- A fixed scale is needed for a 0 to 25 mm micrometer: it shows whole and half millimetres and carries the line against which the thimble is read.
- Datum: end face of the gauge's barrel, where the sleeve starts.
- It sits on a stem 12.47 mm across. A leaf spring in the stem, between 0.5 and 27.5 mm, presses outward on it.
- The thimble, bore 14.8 mm, slides and turns over it. Its reading edge stands at 3.2 mm with the gauge closed and moves 0.5 mm a turn.
- An adjusting nut has its front face at 32.0 mm and needs 0.5 mm of free travel toward the sleeve.
- To trim zero, the sleeve is turned with a small hook spanner while the gauge is closed. Friction must then hold it.
- Handled with oily fingers; read at arm's length.
- Yearly need: 4,000.

Two fits settle the tube. A 12.5 mm bore turns on the stem with 0.03 mm of play, and a 14.6 mm outside leaves 0.1 mm a side under the thimble. The length of 31.5 mm keeps the nut's half millimetre free.

It is turned from free-cutting steel, engraved, and satin chromed against oil and glare.

The zero mark lies at 3.2 mm, under the thimble's closed edge. Millimetre marks run to one side of the index line and half-millimetre marks to the other, so they are not confused. Every fifth millimetre is longer, 21° of arc against 14°. The grooves are 0.12 mm deep.

The spanner hole is 1.6 mm across and centred at 2 mm. It ends at 2.8 mm, so it is still in view with the gauge closed, when zero is trimmed. It lies opposite the index line, away from the scale.

The model, in FreeCAD:

```python
"""Sleeve."""

import FreeCAD as App
import Part
from FreeCAD import Vector

PITCH = 0.5
BARREL_END = 75
SLEEVE_D, SLEEVE_BORE, SLEEVE_L, SPANNER_HOLE = 14.6, 12.5, 31.5, (1.6, 2)
ZERO_X = 78.2
RANGE = 25
TICK_DEPTH = 0.12
SLEEVE_TICKS = (14, 21)  # short and long, in degrees

O, Z = Vector(0, 0, 0), Vector(0, 0, 1)

r, zero = SLEEVE_D / 2, ZERO_X - BARREL_END
vee = [(r - TICK_DEPTH, 0), (r + TICK_DEPTH, -2 * TICK_DEPTH), (r + TICK_DEPTH, 2 * TICK_DEPTH)]
ticks = [(mm, -SLEEVE_TICKS[mm % 5 == 0]) for mm in range(RANGE + 1)] + [(mm + PITCH, SLEEVE_TICKS[0]) for mm in range(RANGE)]


def polygon_face(points):
    return Part.Face(Part.makePolygon(points + points[:1]))


sleeve = polygon_face([
    Vector(SLEEVE_BORE / 2, 0, 0),
    Vector(r, 0, 0),
    Vector(r, 0, SLEEVE_L - 0.3),
    Vector(r - 0.3, 0, SLEEVE_L),
    Vector(SLEEVE_BORE / 2, 0, SLEEVE_L),
]).revolve(O, Z, 360)

for arc in sorted({arc for _, arc in ticks}):
    grooves = []
    for mm in [mm for mm, a in ticks if a == arc]:
        profile = polygon_face([Vector(x, 0, z + zero + mm) for x, z in vee])
        grooves.append(profile.revolve(O, Z, abs(arc)).rotated(O, Z, min(arc, 0)))
    sleeve = sleeve.cut(grooves)

sleeve = sleeve.cut(polygon_face([Vector(x, y, 0) for x, y in vee]).extrude(Vector(0, 0, zero + RANGE + 1)))

sleeve = sleeve.cut(
    Part.makeCylinder(SPANNER_HOLE[0] / 2, 4, Vector(-r - 2, 0, SPANNER_HOLE[1]), Vector(1, 0, 0))
)

result = sleeve
Part.show(result)
```
